- Base of a hand-set slide at the tip of a long welding boom, where every kilogram adds to the droop.
- Behind it: the boom's end plate, with four M10 threads on 70 mm across x 120 mm high.
- At its left and right edges: two end plates, 175 mm high, that hold the slide's rods. They stand 155 mm apart, inside to inside. Each is held by two M6 x 20 screws, 110 mm apart in height and 6 mm from the boom's end face, through 10 mm of plate.
- A moving saddle passes 14 mm in front of the boom's end face.
- Load: a 50 kg head, 184 mm in front of the end face. With the saddle at one side, that side's screws take about 0.7 kN each.
- Sixty a year; welding spatter and dust.

Between the boom and the passing saddle there are only 14 mm. The base is 12 mm thick, which leaves 2 mm, so its four M10 screws must be countersunk flush.

The same 12 mm puts the edge threads on the plate's middle line, 6 mm from the boom, with 3 mm of metal on either side of each M6. The threads are 14 mm deep, and the screws enter 10 mm, enough in aluminium for 0.7 kN.

Its width of 155 mm sets the distance between the end plates, so both edges are milled. The height of 175 mm matches theirs.

In 6061-T6 it weighs about 0.85 kg; steel would be near 2.5 kg at the worst place on the machine. It starts as precision plate with finished faces, so only the outline is milled and the holes are drilled in a jig. Black anodising protects it.

The model, in CadQuery:

```python
"""Slide base, lying on its back: x runs across, y up the height, and z forward from the boom's end face at z = 0."""

import cadquery as cq

BOTH = (-1, 1)
COARSE = {4: 0.7, 5: 0.8, 6: 1, 8: 1.25, 10: 1.5, 12: 1.75, 14: 2, 16: 2}  # ISO 261
BOOM_END_HOLES = (70, 120)
SLIDE_TRAVEL, SADDLE, SLIDE_END_T, SLIDE_BASE_T = 100, 55, 10, 12
SLIDE_SPAN = SLIDE_TRAVEL + SADDLE
SLIDE_BASE_H = SLIDE_SPAN + 2 * SLIDE_END_T
CHEEK_SCREWS = 110
SLIDE_CORNER = 2


def grid(size, x=0, y=0):
    """The four corners of a hole pattern."""
    return [(x + i * size[0] / 2, y + j * size[1] / 2) for i in BOTH for j in BOTH]


def tapped(d, point, depth, along):
    """A blind thread is drilled three pitches deeper."""
    pitch = COARSE[d]
    core, deep = d - pitch, depth + 3 * pitch
    return (
        cq.Workplane(cq.Plane(origin=point, xDir=along, normal=(0, 0, 1)))
        .polyline([
            (0, 0),
            (0, d / 2),
            (depth, d / 2),
            (depth, core / 2),
            (deep, core / 2),
            (deep + 0.3 * core, 0),
        ])
        .close()
        .revolve(360, (0, 0), (1, 0))
    )


def countersunk(plate, d, points):
    """For an ISO 10642 screw, its head just under the face."""
    rim = round(2.24 * d + 0.2, 1)
    return (
        plate.faces(">Z")
        .workplane(origin=(0, 0, 0))
        .pushPoints(points)
        .cskHole(d + 1, rim, 90)
    )


piece = (
    cq.Workplane("XY")
    .box(SLIDE_SPAN, SLIDE_BASE_H, SLIDE_BASE_T, centered=(True, True, False))
    .edges("|Z")
    .fillet(SLIDE_CORNER)
)
piece = countersunk(piece, 10, grid(BOOM_END_HOLES))
for x, y in grid((SLIDE_SPAN, CHEEK_SCREWS)):
    inward = (-1, 0, 0) if x > 0 else (1, 0, 0)
    piece = piece.cut(tapped(6, (x, y, SLIDE_BASE_T / 2), 14, inward))

result = piece
```
